Three outer joints of a robot hand have a spring and no drive. This is the inner half of their hinge, 15 a year, for 0 to 95 degrees.

On the 2 mm pin sits a torsion spring, 8.2 mm outside and 7.4 mm wide. Its leg, of 1.2 mm wire, leaves the coil 3.1 mm to one side of the middle and slants down into this half at 35 degrees. It ends 5.2 mm from where it leaves the coil, and turns the joint with up to 195 Nmm.

The other half has two eyes whose outer faces are 9.8 mm apart, and a back shoulder in the plane of the axis. The whole hinge may be 13 mm wide. A 10 mm wide bone takes the far end in a pocket 7.08 mm wide, its floor 1.2 mm behind the axis, round-ended at 15.04 mm from the axis, with an M2 countersunk screw at 11 mm. The bone begins 7.5 mm from the axis, and there the pocket's mouth flares to 8.08 mm.

When the finger is straight, 8 N on its pad, 35 mm out, rest on the stop.

The spring fills the middle, so the lugs move outward. Across 12.5 mm I leave a 10.2 mm gap, 0.2 mm clear of each eye, and two lugs of 1.15 mm. The part is milled from 7075.

A slot 7.6 mm wide reaches 4.4 mm from the axis and clears the coil by 0.3 mm. The spring's leg enters a 1.25 mm hole in the slot's end wall, drilled at the same 35 degrees, so the wire needs no extra bend or clip.

The straight stop is at the back, about 2.5 mm behind the axis. Even with no help from the spring, 8 N x 35 mm put only 280 / 2.5 = 112 N on it, spread over both sides of the slot. On the front a raised ridge carries the mitre for 95 degrees. It runs the whole length of the leaf, and the 7 x 2.4 mm tongue follows.

CAD program (FreeCAD, mm):

```python
"""Passive fork."""

import math
import FreeCAD as App
import Part
from FreeCAD import Vector

COUNTERSUNK = {2: (4.48, 1.24, 1.3), 2.5: (5.6, 1.55, 1.5), 3: (6.72, 1.86, 2), 5: (11.2, 3.1, 3)}  # ISO 10642
CLEAR = {2: 2.2, 2.5: 2.8, 3: 3.4, 4: 4.5, 5: 5.5}
HINGE_W, LEAF_L, KNUCKLE_R, BACK = 10, 7, 2, 3  # BACK: from the axis to the back of hinge and bone
# widths over all and between its lugs; end of the raised stop; flexion to the stop
HINGES = {
    "Passive": {"width": 12.5, "gap": 10.2, "crest": LEAF_L, "range": 95},  # wider by the room for its spring
}
STOP_FACE = 0.3
AXLE_BORE = 2.03
RELIEF_L, RELIEF_FLOOR, RELIEF_R = 2.5, 2.1, 0.8  # room for the other half's lugs; the floors butt when the joint is straight
TONGUE_END, TONGUE_W, TONGUE_T, TONGUE_ROOT_R = 15, 7, 2.4, 1.3
SCREW_X = 11
SPRING_R = 3.5
SPRING_SPAN = 6.2
LEG_SLOPE = 35
LEG_HOLE_D = 1.25
LEG_HOLE_L = 5.5
SPRING_GAP = 7.6
SPRING_ROOM = 4.4
LEG = (App.Placement(Vector(0, 0, 0), App.Rotation(Vector(0, 1, 0), LEG_SLOPE))
       * App.Placement(Vector(0, SPRING_SPAN / 2, SPRING_R), App.Rotation(Vector(0, 1, 0), 90)))  # z runs along a spring's leg


def turned(outline):
    """A solid of revolution about z through (radius, z) points."""
    points = [Vector(r, 0, z) for r, z in outline]
    face = Part.Face(Part.makePolygon(points + points[:1]))
    return face.revolve(Vector(0, 0, 0), Vector(0, 0, 1), 360)


def drilled_hole(d, depth):
    """From z = 0 downward, with the point of a 118 degree drill."""
    return turned([(0, 0), (d / 2, 0), (d / 2, -depth), (0, -depth - 0.3 * d)])


def countersunk_hole(d, depth):
    mouth, bore = COUNTERSUNK[d][0] / 2, CLEAR[d] / 2
    return turned([(0, 0), (mouth, 0), (bore, bore - mouth), (bore, -depth), (0, -depth)])


def tab_outline(start, shoulder, end, width=HINGE_W):
    """Full hinge width up to the shoulder, then a round-ended tongue."""
    side, tongue, root = width / 2, TONGUE_W / 2, TONGUE_ROOT_R
    bend = root * (1 - math.sqrt(0.5))  # from the sharp corner to the middle of its fillet, in x and in y
    right_root = Part.Arc(Vector(shoulder, -tongue - root, 0), Vector(shoulder + bend, -tongue - bend, 0),
                          Vector(shoulder + root, -tongue, 0))
    tip = Part.Arc(Vector(end - tongue, -tongue, 0), Vector(end, 0, 0), Vector(end - tongue, tongue, 0))
    left_root = Part.Arc(Vector(shoulder + root, tongue, 0), Vector(shoulder + bend, tongue + bend, 0),
                         Vector(shoulder, tongue + root, 0))
    base = Part.makePolygon([
        Vector(shoulder, tongue + root, 0),
        Vector(shoulder, side, 0),
        Vector(start, side, 0),
        Vector(start, -side, 0),
        Vector(shoulder, -side, 0),
        Vector(shoulder, -tongue - root, 0),
    ])
    edges = base.Edges + [
        right_root.toShape(),
        Part.LineSegment(Vector(shoulder + root, -tongue, 0), Vector(end - tongue, -tongue, 0)).toShape(),
        tip.toShape(),
        Part.LineSegment(Vector(end - tongue, tongue, 0), Vector(shoulder + root, tongue, 0)).toShape(),
        left_root.toShape(),
    ]
    return Part.Face(Part.Wire(edges))


def leaf_top(kind):
    """The height at which the mitres of the two leaves meet at the end of the range."""
    slope = math.tan(math.radians(90 - HINGES[kind]["range"] / 2))
    return min(RELIEF_L * slope + STOP_FACE, (RELIEF_L + STOP_FACE) * slope)


def hinge_half(kind, width, reliefs, slots):
    """reliefs: (middle y, width) of the gaps that keep their floor; slots: (middle y, width, reach) of those cut right through."""
    top, crest = leaf_top(kind), HINGES[kind]["crest"]
    outline = [(0, KNUCKLE_R), (RELIEF_L, KNUCKLE_R), (RELIEF_L, top - STOP_FACE), (RELIEF_L + STOP_FACE, top), (crest, top), (crest, TONGUE_T / 2),
               (TONGUE_END + 1, TONGUE_T / 2), (TONGUE_END + 1, -TONGUE_T / 2), (LEAF_L, -TONGUE_T / 2), (LEAF_L, -BACK), (0, -BACK), (0, -KNUCKLE_R)]
    points = [Vector(x, -width, z) for x, z in outline]
    knuckle = Part.Arc(points[-1], Vector(-KNUCKLE_R, -width, 0), points[0])
    profile = Part.Face(Part.Wire(Part.makePolygon(points).Edges + [knuckle.toShape()]))
    half = profile.extrude(Vector(0, 2 * width, 0))

    plan = tab_outline(-LEAF_L, LEAF_L, TONGUE_END, width)
    plan.translate(Vector(0, 0, -LEAF_L))
    half = half.common(plan.extrude(Vector(0, 0, 2 * LEAF_L)))

    for floor, gaps in ((RELIEF_FLOOR, [(*gap, RELIEF_L) for gap in reliefs]), (BACK, slots)):
        for y, across, reach in gaps:
            room = Part.makeBox(2 * LEAF_L, across, LEAF_L, Vector(reach - 2 * LEAF_L, y - across / 2, -floor))
            upright = [e for e in room.Edges if e.BoundBox.ZLength > LEAF_L - 0.01]
            half = half.cut(room.makeFillet(RELIEF_R, upright))

    half = half.cut(Part.makeCylinder(AXLE_BORE / 2, width, Vector(0, -width / 2, 0), Vector(0, 1, 0)))
    screw = countersunk_hole(2, TONGUE_T).translated(Vector(SCREW_X, 0, TONGUE_T / 2))
    return half.cut(screw).removeSplitter()


SPRING_SLOT = (0, SPRING_GAP, SPRING_ROOM)
reliefs = [(0, HINGES["Passive"]["gap"])]

half = hinge_half("Passive", HINGES["Passive"]["width"], reliefs, [SPRING_SLOT])
along_leg = LEG * App.Placement(Vector(0, 0, 0), App.Rotation(Vector(1, 0, 0), 180))
half = half.cut(drilled_hole(LEG_HOLE_D, LEG_HOLE_L).transformed(along_leg.toMatrix()))

result = half.removeSplitter()
Part.show(result)
```
